We need a cross member that closes the frame of a mobile robot at front and rear. It also latches the electronics drawer that slides out beneath it. I'd like one part for both ends.

Measure x from the robot's middle and z from the floor.
- Two upright webs butt against its inner face, their outer faces at x = ±228. The side girders' ends meet its edges at the same x.
- The deck frame rests on it at z = 306.
- The drawer passes below z = 180.
- The cover, 1.5 mm thick, closes flat against the outer face. Its quarter-turn studs sit at z = 198: x = ±172 in front, ±200 at the rear. Each has a 6 mm shank (7.2 at its collar) and a 3 mm cross pin 17.4 long, upright to enter and level when locked. Total grip is 6 to 7 mm.
- Two lugs are welded on at x = ±200, z 217.5 to 222.5.

The drawer weighs about 6 kg. 800 a year.

The fastener settles the thickness: a grip of 6 to 7 mm less the 1.5 mm cover leaves 4.5 to 5.5, so the beam is 5 mm plate. S355 matches the webs that it is welded to.

It is a plain rectangle, 456 wide and 126 high, from the drawer's headroom up to the deck frame. Laser cutting makes everything in one pass, with no bends or threads.

Each keyhole is 11 wide and 20 high. The 17.4 mm pin passes upright, and after a quarter turn it bears on 3.2 mm of steel at either side. I cut both pairs of keyholes in every beam. There are 17 mm of metal between neighbouring holes, and one part then fits either end. The rounded window of 170 x 50 higher up takes out 0.3 kg.

CAD program (FreeCAD, mm):

```python
"""End beam, drawn flat: x runs from the robot's middle, y is the height above the floor (the brief's z), and z is the plate's thickness."""

import FreeCAD as App
import Part
from FreeCAD import Vector

SHELF = 180
HEIGHT = 322
TOP_T = 10
GIRDER_T = 5
DECK_FRAME_T = 6
FRAME_TOP = HEIGHT - TOP_T
WEB_TOP = FRAME_TOP - DECK_FRAME_T
SEAM_X = 228
LOCK_Z = 198
FRONT_LOCK_X = 172
REAR_LOCK_X = 200
KEYHOLE = (11, 20)
BOTH = (1, -1)


def rect(u0, u1, v0, v1, t, r=0):
    block = Part.makeBox(u1 - u0, v1 - v0, t, Vector(u0, v0, 0))
    if r:
        upright = [e for e in block.Edges if e.BoundBox.ZLength > t / 2]
        block = block.makeFillet(r, upright)
    return block


def centred(size, at, t, r=0):
    return rect(at[0] - size[0] / 2, at[0] + size[0] / 2, at[1] - size[1] / 2, at[1] + size[1] / 2, t, r)


def make_end_beam():
    keyholes = [centred(KEYHOLE, (s * x, LOCK_Z), GIRDER_T, 2) for s in BOTH for x in (FRONT_LOCK_X, REAR_LOCK_X)]
    window = centred((170, 50), (0, 255), GIRDER_T, 15)
    return rect(-SEAM_X, SEAM_X, SHELF, WEB_TOP, GIRDER_T).cut([window, *keyholes])


result = make_end_beam()
Part.show(result)
```
